The left wall of a generator set ends in this panel, which encloses one side of the air intake chamber, keeps rain out and holds 40 mm of sound-absorbing foam. From its lower corner at the seam with the next wall panel (M8 at 110, 670, 1,230 and 1,790 mm up), it rests on the skid for only 200 mm (M10 at 100 mm), then carries the chamber's floor (M8 at 260, 500 and 740 mm), which rises at 45 degrees from 800 mm along to the end wall at 1,000 mm along and 200 mm up (M8 at 933 mm along and 133 mm up); the roof lies 1,890 mm up (M8 at 150 and 850 mm), and all bolts sit 28 mm in from the outer face. The end wall is screwed to a 1.5 mm strip, which is welded behind this panel's end edge from 206 to 1,884 mm up. Its half of the chamber weighs 75 kg, centred 620 mm from the seam, and 150 are needed a year.

Most of this panel hangs beyond the skid, so it has to work as a bracket as well as a wall. A sheet loaded in its own plane does that easily if its edges can't buckle. I fold a 50 mm flange along all five edges, the sloping one included, and need no separate frame.

The overhang turns the panel about the seam with 75 × 9.81 × 0.62 = 460 N m. The outer seam bolts are 1,680 mm apart, so they feel only about 460 / 1.68 = 270 N.

The flanges also give seam, skid, floor and roof flat faces to bolt to, and 50 mm of depth holds the 40 mm foam behind the 1.5 mm skin.

The material is DC01, laser-cut and folded. A press tool for a panel 1,000 × 1,890 mm wouldn't pay at 150 a year. The sheet is powder coated against the weather.

The part in OpenSCAD (millimetres):

```openscad
// Intake panel left, lying on its outer face: x runs from the seam to the end wall, y up, z into the chamber.
// Names that end in _Y and _Z give places in the whole set, along it and up from the ground.

$fn = 96;

LENGTH = 4300;
DECK = 230;  // foot of the walls
EAVE = 2120;  // top of the walls
WALL_H = EAVE - DECK;
SHEET = 1.5;
BEND_R = 4;
WALL = 50;  // depth of the wall pans
BOLT_IN = 28;  // from the outer face to the bolts in the flanges
INTAKE_SEAM = 3300;
CHIN = 200;  // bevel under the intake chamber
SEAM_BOLTS_Z = [340, 900, 1460, 2020];
INTAKE_FEET_Y = [3400];
INTAKE_HEADS_Y = [3450, 4150];
SCREEN_BOLTS_Y = [3560, 3800, 4040];

wide = LENGTH - INTAKE_SEAM;
relief = 6;
back = BEND_R + SHEET;  // from a flange's outer face to the flat sheet
lap = 1;  // overlap of the flanges with the flat sheet

function heading(a, b) = atan2(b[1] - a[1], b[0] - a[0]);
function arc(r, from, to, steps = 24) =
    [for (i = [0 : steps])
        let (a = from + (to - from) * i / steps)
        [back + r * cos(a), back + r * sin(a)]];

// Holes through the sheet that lies at the points, square to a side with this heading.
module pierce(d, points, side = 0, reach = 7) {
    for (p = points)
        translate(p) rotate([90, 0, side])
            cylinder(d = d, h = 2 * reach, center = true);
}

// Section of a bend and its flat leg; x points into the panel from the flange's outer face.
module flange_section(depth) {
    polygon(concat(
        [[back + lap, 0]],
        arc(back, 270, 180),
        [[0, depth], [SHEET, depth]],
        arc(BEND_R, 180, 270),
        [[back + lap, SHEET]]
    ));
}

// A flange on the side from a to b, shortened by a gap at each end.
module flange(a, b, depth, gaps) {
    translate(a) rotate(heading(a, b))
        translate([gaps[0], 0, 0]) rotate([90, 0, 90])
            linear_extrude(norm(b - a) - gaps[0] - gaps[1])
                flange_section(depth);
}

// A sheet with these outside corners, counter-clockwise, and a flange on each side.
// gaps: the distances from the corners to the ends of each flange.
module pan(corners, depth, gaps) {
    linear_extrude(SHEET) offset(delta = -back) polygon(corners);
    for (k = [0 : len(corners) - 1])
        flange(corners[k], corners[(k + 1) % len(corners)], depth, gaps[k]);
}

module foot_and_head_holes(feet, heads, start = 0, high = WALL_H) {
    pierce(11, [for (y = feet) [y - start, 0, BOLT_IN]]);
    pierce(9, [for (y = heads) [y - start, high, BOLT_IN]]);
}

bevel = relief * sqrt(2);
blunt = back * tan(45 / 2);  // setback of the flat sheet at the ends of the bevel

difference() {
    pan(
        [[0, 0], [wide - CHIN, 0], [wide, CHIN], [wide, WALL_H], [0, WALL_H]],
        WALL,
        [[back, blunt], [bevel, bevel], [blunt, back], [back, back], [back, back]]
    );
    foot_and_head_holes(INTAKE_FEET_Y, INTAKE_HEADS_Y, INTAKE_SEAM);
    pierce(9, [for (y = SCREEN_BOLTS_Y) [y - INTAKE_SEAM, 0, BOLT_IN]]);
    pierce(9, [[wide - CHIN / 3, 2 * CHIN / 3, BOLT_IN]], 45);
    pierce(9, [for (z = SEAM_BOLTS_Z) [0, z - DECK, BOLT_IN]], 90);
}
```
